The cradle sits on the end of a torch holder's stem and carries the jaw that grips a welding torch. Turning the jaw in the cradle tilts the torch along the seam.

The datum is the centre of the stem's end face:
- The stem is brass, 14 mm across, with a 9 mm spigot 1 mm long, tapped M6 and 13 mm deep from its end. It must never turn in the cradle.
- The jaw stands on an insulating bush: 16 mm outside and 11 mm long, under a flange 26 mm across. The bush's axis is square to the stem.
- The torch's axis lies 18 to 23 mm above the flange's seat. It should pass within 10 mm of the stem's axis.
- The jaw is 42 × 26 mm and must turn at least 10 degrees each way, then lock.
- Jaw and torch weigh 1.3 kg. Spatter is usual.
- 800 a year.

To bring the torch near the stem's axis, the ring's seat lies 26 mm below it. So the cradle is an L: a plate on the stem's end, a short arm, and a ring under the jaw. The jaw's corners sweep a radius of 24.7 mm. With the ring 34 mm from the stem's end, they clear the 4.5 mm plate by 4.8 mm.

Brass can be soldered to the brass stem, which stops it turning; a countersunk screw, flush with the plate, holds it as well. Investment casting gives the L, its stiffening web and the round ring with little left to machine.

The ring is 26 mm outside, reamed to 16 mm and slit 1.5 mm wide. An M5 screw through its lugs closes it on the bush.

The torch bends the arm most where it leaves the plate, with 13 N × 29.5 mm = 0.38 N m. At 18 × 4 mm, 48 mm³, that is 8 MPa.

The model, in OpenSCAD:

```openscad
/* Cradle. */

$fn = 96;

LEAD_IN = 0.5;
CRADLE_WIDTH = 18;
CRADLE_T = 4.5;
STEM_SPIGOT = 9;
STEM_MOUTH = 13.5;
SWIVEL_Y = 34;
SWIVEL_D = 16;
RING_D = 26;
RING_Z = [-37, -26];
RING_ROUND = 1.5;
PINCH_Y = 52;
PINCH_HALF = 10;
PINCH_D = 5;
PINCH_CLEARANCE = 5.5;
PINCH_ROUND = 5.6;
RING_SLIT = 1.5;
PINCH_Z = (RING_Z[0] + RING_Z[1]) / 2;
FAR = 700;
eps = 0.01;

leg = RING_Z[1] - 1;
top = RING_Z[1] + 0.8;  // cast height of the ring, before it is faced

function arc(centre, r, from, to, steps = 24) =
    [for (i = [0:steps])
        let (a = from + (to - from) * i / steps)
        centre + r * [cos(a), sin(a)]];

// Extrudes a (y, z) profile to both sides of the middle plane.
module across(half) {
    rotate([90, 0, 90])
        linear_extrude(2 * half, center = true)
            children();
}

// A hole from the origin up along z, with a drill point at its end.
// mouth: diameter of a countersink or lead-in
module hole(d, depth, mouth = 0) {
    m = max(mouth, d);
    rotate_extrude()
        polygon([
            [0, -eps],
            [m / 2 + eps, -eps],
            [d / 2, (m - d) / 2],
            [d / 2, depth],
            [0, depth + 0.3 * d]
        ]);
}

module bracket() {
    r = 1.5;
    across(CRADLE_WIDTH / 2)
        polygon(concat(
            [[0, 0], [CRADLE_T, 0]],
            arc([CRADLE_T + r, leg + r], r, 180, 270),
            [[SWIVEL_Y, leg], [SWIVEL_Y, leg - 4]],
            arc([r, leg - 4 + r], r, 270, 180)
        ));
    rotate([-90, 0, 0])
        cylinder(d = CRADLE_WIDTH, h = CRADLE_T);
}

module rib() {
    across(4)
        polygon([
            [7, leg - 3],
            [SWIVEL_Y - 8, leg - 3],
            [SWIVEL_Y - 8, RING_Z[0] + 1],
            [SWIVEL_Y - 12, RING_Z[0] + 1]
        ]);
}

module ring() {
    r = RING_ROUND;
    h = top - RING_Z[0];
    translate([0, SWIVEL_Y, RING_Z[0]])
        rotate_extrude()
            hull() {
                square([RING_D / 2 - r, h]);
                translate([0, r])
                    square([RING_D / 2, h - r]);
                translate([RING_D / 2 - r, r])
                    circle(r);
            }
}

module pinch_lug() {
    r = PINCH_ROUND;
    bottom = PINCH_Z - 5.8;
    across(PINCH_HALF)
        translate([SWIVEL_Y + r, bottom + r])
            offset(r)
                square([PINCH_Y + 6.5 - SWIVEL_Y - 2 * r, top - bottom - 2 * r]);
}

// About the stem's shoulder: the stem lies along -y, the swivel along z.
module cradle_casting() {
    bracket();
    rib();
    ring();
    pinch_lug();
}

difference() {
    cradle_casting();

    // top face of the ring
    translate([-FAR, SWIVEL_Y - RING_D / 2 - 1, RING_Z[1]])
        cube([2 * FAR, FAR, -RING_Z[1]]);

    // slit
    translate([-RING_SLIT / 2, SWIVEL_Y, -FAR])
        cube([RING_SLIT, FAR, 2 * FAR]);

    // swivel
    translate([0, SWIVEL_Y, RING_Z[1]])
        rotate([180, 0, 0])
            hole(SWIVEL_D, RING_Z[1] - RING_Z[0] + 1, SWIVEL_D + 2 * LEAD_IN);

    // stem
    translate([0, CRADLE_T, 0])
        rotate([90, 0, 0])
            hole(STEM_SPIGOT, CRADLE_T + 1, STEM_MOUTH);

    translate([PINCH_HALF, PINCH_Y, PINCH_Z])
        rotate([0, -90, 0]) {
            // pinch screw, free half
            hole(PINCH_CLEARANCE, PINCH_HALF - 1);
            // pinch screw
            hole(PINCH_D, 2 * PINCH_HALF + 1);
        }
}
```
